- Four hundred a year, for a 250 kg laden parcel robot.
- The piece hangs two suspension arm pivots under a frame rail. One stands on each side of the rail, 30 mm apart, and the arms swing between them.
- Datum: midway between the pivots, at their height.
- Pivots: M10 bolts at 45 mm to either side, square to the piece.
- Rail: 30 mm square steel tube, its underside 90 mm and its top 120 mm above the datum. The piece is welded to its side face.
- Keep within 103 mm of the middle at the rail, and below a line 116 mm above the datum; a battery gate is screwed to the rail on either side of one of the pieces and bridges it there.
- Loads on each piece: 1.4 kN fore and aft at a pivot in a kerb strike; 0.7 kN up or down at a pivot when one wheel rides high; 215 N sideways at both pivots in a skid.
- Fitters reach round it during service. Road spray.

Everything here lies in one plane, so a flat plate does the job: S235, 4 mm, laser cut, tumbled because hands meet its edges, then welded and powder coated.

The sideways load decides the thickness, since it bends the plate about the rail's lower edge. Two pivots at 215 N and 90 mm give 39 N m. The plate widens upward from 130 to 196 mm and is 185 mm wide at that edge, so the stress is about 78 MPa. The other loads act in the plate's strong direction; at the bolt hole the larger one gives only 35 MPa of bearing pressure.

The top laps the rail by 23 mm and ends 7 mm below its upper face, which leaves a ledge for the weld. The battery gate begins 3 mm above the plate, so the weld along the top gets a leg of 2.5 mm. The two holes are 10.5 mm for the M10 bolts, with nearly 17 mm of metal below them. The lower corners are rounded to 20 mm.

The model, in OpenSCAD:

```openscad
// Hanger, drawn lying flat: the origin is the datum, on the face that meets the rail; y points up, and z away from the rail.

$fn = 96;

AXLE_Z = 165;
RAIL_Z = 270;
PIVOT_Y = 45;
HANGER_T = 4;
SIDES = [1, -1];

top = RAIL_Z + 8 - AXLE_Z;
bottom = -22;
top_x = 98;
bottom_x = PIVOT_Y + 20;
top_r = 4;
bottom_r = 20;
lean = atan((top_x - bottom_x) / (top - bottom));  // of the sides, from upright
eps = 0.01;

function arc(centre, r, from, to, steps = $fn / 4) =
    [for (i = [0:steps])
        let (a = from + (to - from) * i / steps)
        centre + r * [cos(a), sin(a)]];

// A trapezoid with rounded corners, wider at the top.
module outline() {
    bottom_centre = [bottom_x - bottom_r / tan((90 + lean) / 2), bottom + bottom_r];
    top_centre = [top_x - top_r / tan((90 - lean) / 2), top - top_r];
    hull()
        for (m = [0, 1])
            mirror([m, 0])
                polygon(concat(
                    arc(bottom_centre, bottom_r, -90, -lean),
                    arc(top_centre, top_r, -lean, 90)
                ));
}

module holes(d, depth, places) {
    for (p = places)
        translate([p[0], p[1], p[2] - eps])
            cylinder(d = d, h = depth + 2 * eps);
}

difference() {
    linear_extrude(HANGER_T) outline();
    holes(10.5, HANGER_T, [for (s = SIDES) [s * PIVOT_Y, 0, 0]]);
}
```
